- Finger button in the side wall of a portable instrument; pressing it releases the battery. 5,000 a year.
- Datum: outer face of the cast wall, at the centre of the button's window.
- Window: 16.5 × 10.5 mm, corners 2.75 mm, through a wall about 2.9 mm thick.
- Behind it waits a latch arm with an upright round nose of 2 mm radius, 6 mm high. The nose touches a plane 4.2 mm behind the datum.
- The nose must be pushed 3.5 mm inward and slides 0.25 mm sideways on the way. It resists with up to 10 N and springs back.
- The latch sits on a chassis that is lowered out of the case for repair, so nothing may tie the two together.
- The button mustn't fall outward. Rubber armour beside it stands 3 mm proud of the wall; don't stand beyond that.
- Used outdoors, with gloves.

The button only has to carry 10 N through the wall, so it is a small PC-ABS moulding that touches the latch without being joined to it.

- **Body:** 16 × 10 mm, which leaves 0.25 mm all round in the window. It ends level with the armour, 3 mm out. After the 3.5 mm stroke its face lies 0.5 mm inside the wall's surface, and the window still guides it. A thick glove may not press it that far; to be tested.
- **Flange:** 1.2 mm wider all round and 1.2 mm thick, at the inner end. It stops against the wall from inside, so the button can't fall outward. Inward only the latch holds it: with the chassis out, the button can drop into a tipped case. Tape it to the wall from outside before the chassis is lowered, and take the tape off once the chassis is back.
- **Web:** the inside is hollowed to 1.5 mm walls, with one upright web about 1.6 mm thick left in the middle. Its end presses the latch's nose and is wide enough for the 0.25 mm of sideways slide.
- **Mould:** two plates, parted on the back. The sides taper 0.5° and the hollow 1°, so no slide is needed. The outer edge is rounded 1 mm for the finger.

The part in FreeCAD (millimetres):

```python
"""Latch button. Goes into its window from inside; with the chassis out, tape has to hold it there.
The brief's datum lies at (65.5, -66, 40); +X points out of the wall, +Z up."""

import math

import FreeCAD as App
import Part
from FreeCAD import Vector

DRAFT = 1
HALF = 65.5
ARMOUR = 3
SEAM = 34
POST = 70.7
PACK_TOP = 45
LATCH_Z = 37
LATCH_T = 6
BUTTON_Y = -66
BUTTON_BACK = 61.3
BUTTON_SIZE = (16, 10)


def button_outline(x, out=0):
    w, h = BUTTON_SIZE
    r = 2.5 + out
    dy, dz = w / 2 - 2.5, h / 2 - 2.5
    arcs = []
    for i, (y, z) in enumerate([(dy, dz), (-dy, dz), (-dy, -dz), (dy, -dz)]):
        centre = Vector(x, BUTTON_Y + y, LATCH_Z + LATCH_T / 2 + z)
        angles = [math.radians(90 * i + a) for a in (0, 45, 90)]
        points = [centre + Vector(0, r * math.cos(a), r * math.sin(a)) for a in angles]
        arcs.append(Part.Arc(*points).toShape())
    edges = []
    for arc, following in zip(arcs, arcs[1:] + arcs[:1]):
        edges += [arc, Part.makeLine(arc.Vertexes[-1].Point, following.Vertexes[0].Point)]
    return Part.Wire(edges)


def tapered(end, out, taper):
    """Solid from the button's back to x = end, narrowing by taper degrees a side."""
    narrowing = (end - BUTTON_BACK) * math.tan(math.radians(taper))
    return Part.makeLoft(
        [button_outline(BUTTON_BACK, out), button_outline(end, out - narrowing)], True, True
    )


front = HALF + ARMOUR
hollow_end = front - 1.8

button = tapered(front, 0, 0.5)
button = button.makeFillet(1, [e for e in button.Edges if e.CenterOfMass.x > front - 0.01])
flange = Part.Face(button_outline(BUTTON_BACK, 1.2)).extrude(Vector(1.2, 0, 0))

# The rib across the middle splits the hollow in two
rib = Part.Face(Part.makePolygon([
    Vector(BUTTON_BACK, BUTTON_Y - 0.8, SEAM),
    Vector(BUTTON_BACK, BUTTON_Y + 0.8, SEAM),
    Vector(POST, BUTTON_Y + 0.95, SEAM),
    Vector(POST, BUTTON_Y - 0.95, SEAM),
    Vector(BUTTON_BACK, BUTTON_Y - 0.8, SEAM),
])).extrude(Vector(0, 0, PACK_TOP - SEAM))
hollow = tapered(hollow_end, -1.5, DRAFT).cut(rib)

# The sharp edges: around the end faces, and along the rib
hollow = hollow.makeFillet(0.75, [
    e for e in hollow.Edges
    if e.CenterOfMass.x > hollow_end - 0.01
    or (e.CenterOfMass.x > BUTTON_BACK + 1 and abs(e.CenterOfMass.y - BUTTON_Y) < 1)
])

result = button.fuse(flange).cut(hollow).removeSplitter()
Part.show(result)
```
